A wound alternator rotor is never balanced as built. Each end needs a place where weights can be fixed once the rotor is finished.

Radii are from the shaft's axis.
- Four steel bars, one in each pole, end flush 2 mm outside the coils. Each has an M6 thread at radius 158.
- Neighbouring bars have opposite magnetic polarity, and the field mustn't be led from one to the next.
- The weights are discs 24 mm in diameter and 6 mm thick, each with an M6 x 12 bolt, about 25 g together. Several may be needed, at any angle.
- The coils' leads come out between radii 110 and 140.
- The rotor is threaded through a stator bore of 380 mm diameter.
- Balance grade G2.5 at 1,800 rpm, in two planes; overspeed 2,250 rpm.
- 300 a year.

Weights at any angle call for a full circle of threads, so the part is a flat ring, 342 mm outside, 290 mm inside and 6 mm thick. It is laser cut from 304 stainless steel, then drilled and tapped. Ordinary steel would join the four bars magnetically, and part of the field would run round the ring instead of through the stator.

- **Holes:** 24 on a 316 mm circle, 15 degrees apart. Four are 6.6 mm, for the bolts into the bars, and twenty are tapped M6 for weights.
- **Width:** 26 mm gives a 24 mm weight a full seat. The inner edge, at radius 145, clears the coils' leads, and the outer edge passes the stator with 19 mm to spare.
- **Thickness:** with 6 mm of weight and 6 mm of ring, a 12 mm bolt ends flush and can't touch the coil behind.
- **Load:** at overspeed a weight pulls with 0.025 x 0.158 x 235.6² = 219 N, little for an M6 bolt.

CAD program (build123d, mm):

```python
"""Balance ring. Of steel that carries no flux from pole to pole."""

from math import cos, radians, sin, tan
from build123d import *

O, X, Y, Z = Vector(0, 0, 0), Vector(1, 0, 0), Vector(0, 1, 0), Vector(0, 0, 1)
ADD, CUT = Mode.ADD, Mode.SUBTRACT
CLEAR = {4: 4.5, 5: 5.5, 6: 6.6, 8: 9, 10: 11, 12: 13.5, 16: 17.5}
SHOE_AT = 152
SUPPORT = (80, 12)
BALANCE_R = SHOE_AT + SUPPORT[1] / 2
BALANCE_W = 26
BALANCE_T = 6
BALANCE_HOLES = 24


def route(points, radii, closed=False):
    """A wire through points, with its corners rounded."""
    spots, corners, edges = [Vector(p) for p in points], [], []
    for k, (p, r) in enumerate(zip(spots, radii)):
        if r and (closed or 0 < k < len(spots) - 1):
            u, v = (spots[k - 1] - p).normalized(), (spots[(k + 1) % len(spots)] - p).normalized()
            setback = r / tan(radians(u.get_angle(v)) / 2)
            corners.append((p + u * setback, -u, p + v * setback))
        else:
            corners.append((p, None, p))
    for k, (start, heading, end) in enumerate(corners):
        following = corners[(k + 1) % len(corners)][0]
        if heading is not None:
            edges.append(Edge.make_tangent_arc(start, heading, end))
        if (closed or k < len(corners) - 1) and (following - end).length > 1e-6:
            edges.append(Edge.make_line(end, following))
    return Wire(edges)


def outline(corners):
    """A sketch with these corners; a third number rounds the corner."""
    if not isinstance(corners, list):
        return corners
    return Face(route([c[:2] for c in corners], [sum(c[2:]) for c in corners], closed=True))


def oblong(u0, u1, v0, v1, r=0):
    return [(u, v, r) if r else (u, v) for u, v in ((u0, v0), (u1, v0), (u1, v1), (u0, v1))]


def centred(wide, high, r=0, u=0, v=0):
    return oblong(u - wide / 2, u + wide / 2, v - high / 2, v + high / 2, r)


def polar(r, angle):
    return r * cos(radians(angle)), r * sin(radians(angle))


def turned(profile, axis=X, at=O, mode=ADD):
    """Revolves a profile of (along, radius) about an axis."""
    revolve(Plane(at, x_dir=axis, z_dir=Y if axis.Z else Z) * outline(profile), Axis(at, axis), mode=mode)


def site(x, y, z, way=Z):
    """The place of a fastener: under its head, which points this way."""
    return Plane((x, y, z), z_dir=way).location


def within(frame, places):
    return [frame * place for place in places]


def bolt_circle(x, d, count, way=X, start=0.5):
    return [site(x, *polar(d / 2, 360 * (k + start) / count), way) for k in range(count)]


def holes(places, d, depth, home=Pos()):
    """Drills at the fasteners' places. home: where the piece lies in their frame."""
    with Locations(*within(home.inverse(), places)):
        Cylinder(d / 2, depth, align=(Align.CENTER, Align.CENTER, Align.MAX), mode=CUT)


BALANCE_SPOTS = bolt_circle(BALANCE_T, 2 * BALANCE_R, BALANCE_HOLES, start=0)
SUPPORT_BOLTS = BALANCE_SPOTS[::BALANCE_HOLES // 4]
WEIGHT_SPOTS = [spot for k, spot in enumerate(BALANCE_SPOTS) if k % (BALANCE_HOLES // 4)]

with BuildPart() as ring:
    turned(centred(BALANCE_T, BALANCE_W, 0, BALANCE_T / 2, BALANCE_R))
    holes(SUPPORT_BOLTS, CLEAR[6], BALANCE_T)
    holes(WEIGHT_SPOTS, 6, BALANCE_T)

result = ring.part
```
